- Electrical barrier between a sleeved battery pack and the bare aluminium round it; it stays on the pack when that is changed.
- Pack: 115 x 46 x 45 mm high, 620 g, vertical edges rounded to 11 mm, plug on top.
- It stands on a metal cover and is put in from below, through a hatch of 119 x 50 mm with 8 mm corner radii.
- A metal strap encloses it: two side legs, 48 mm wide and 48.6 mm apart, and a 20 mm wide stop at the middle of each end, about 117.5 mm apart at the cells' top.
- A foam pad holds the strap's crown 5.6 mm above the cells.
- Must not feed a fire. Indoor use, 300 a year.

Only about 1 mm is free on each side of the pack, so the liner has to be thin sheet: 0.8 mm flame-retardant polycarbonate. It is cut out with a steel-rule die, as a laser chars polycarbonate and would leave soot on the edges of an insulator. Its four walls are bent up hot over a form, with no mould.

Folded, it measures 116.6 x 47.6 mm and passes the hatch with 1.2 mm all round. Square corners would strike the hatch's 8 mm radii, so the floor's corners are cut off by 7 mm. That also leaves the walls free of each other, with no corner to seal or glue; the pack's own rounded edges stay back from the gaps.

The walls end 1 mm above the cells. The long ones taper to 60 mm at the top, which still covers the strap's 48 mm legs by 6 mm each side. The end walls are 33.6 mm wide, against stops of 20 mm. The top stays open for the plug, as the foam keeps the crown away.

CAD program (FreeCAD, mm):

```python
"""Battery liner. Stuck to a pack, it keeps the cells off the cover, the hatch's edge and the strap's legs and stops; the pad keeps them off its crown."""

import FreeCAD as App
import Part
from FreeCAD import Vector

PACK = (115, 46, 45)
LINER, LINER_CORNER, LINER_TOP, LINER_RISE = 0.8, 7, 30, 1  # insulating tray round a pack: sheet, cut corner, half length of a side's top, rim above the cells

y, x, top, c = PACK[0] / 2 + LINER, PACK[1] / 2 + LINER, LINER + PACK[2] + LINER_RISE, LINER_CORNER
bend = 2 * LINER  # a fold's outside radius; its inside radius is one thickness


def prism(corners, way):
    """A polygon, extruded."""
    return Part.Face(Part.makePolygon(corners + corners[:1])).extrude(way)


def folded(reach, half_width):
    """An upright wall with the fold at its foot, its outer face at x = reach."""
    def at(u, z):
        return Vector(reach - u, -half_width, z)

    s = bend * (1 - 0.5 ** 0.5)  # middle of the outer arc, from the wall's face and from the floor
    m = bend - LINER * 0.5 ** 0.5  # middle of the inner arc
    profile = Part.Wire([
        Part.Arc(at(bend, 0), at(s, s), at(0, bend)).toShape(),
        Part.makeLine(at(0, bend), at(0, top)),
        Part.makeLine(at(0, top), at(LINER, top)),
        Part.makeLine(at(LINER, top), at(LINER, bend)),
        Part.Arc(at(LINER, bend), at(m, m), at(bend, LINER)).toShape(),
        Part.makeLine(at(bend, LINER), at(bend, 0)),
    ])
    return Part.Face(profile).extrude(Vector(0, 2 * half_width, 0))


# The floor stops where the folds begin
half = [(x - bend, c - y - bend), (x - bend, y - c + bend), (x - c + bend, y - bend), (c - x - bend, y - bend)]
floor = prism([Vector(u, v, 0) for u, v in half + [(-u, -v) for u, v in half]], Vector(0, 0, LINER))

# The flanks narrow toward the top
outline = [(c - y, 0), (y - c, 0), (y - c, c), (LINER_TOP, top), (-LINER_TOP, top), (c - y, c)]
flank = folded(x, y - c).common(prism([Vector(0, v, z) for v, z in outline], Vector(x + 1, 0, 0)))
flanks = [flank.rotated(Vector(0, 0, 0), Vector(0, 0, 1), angle) for angle in (0, 180)]
ends = [folded(y, x - c).rotated(Vector(0, 0, 0), Vector(0, 0, 1), angle) for angle in (90, 270)]

result = floor.multiFuse(flanks + ends).removeSplitter()
Part.show(result)
```
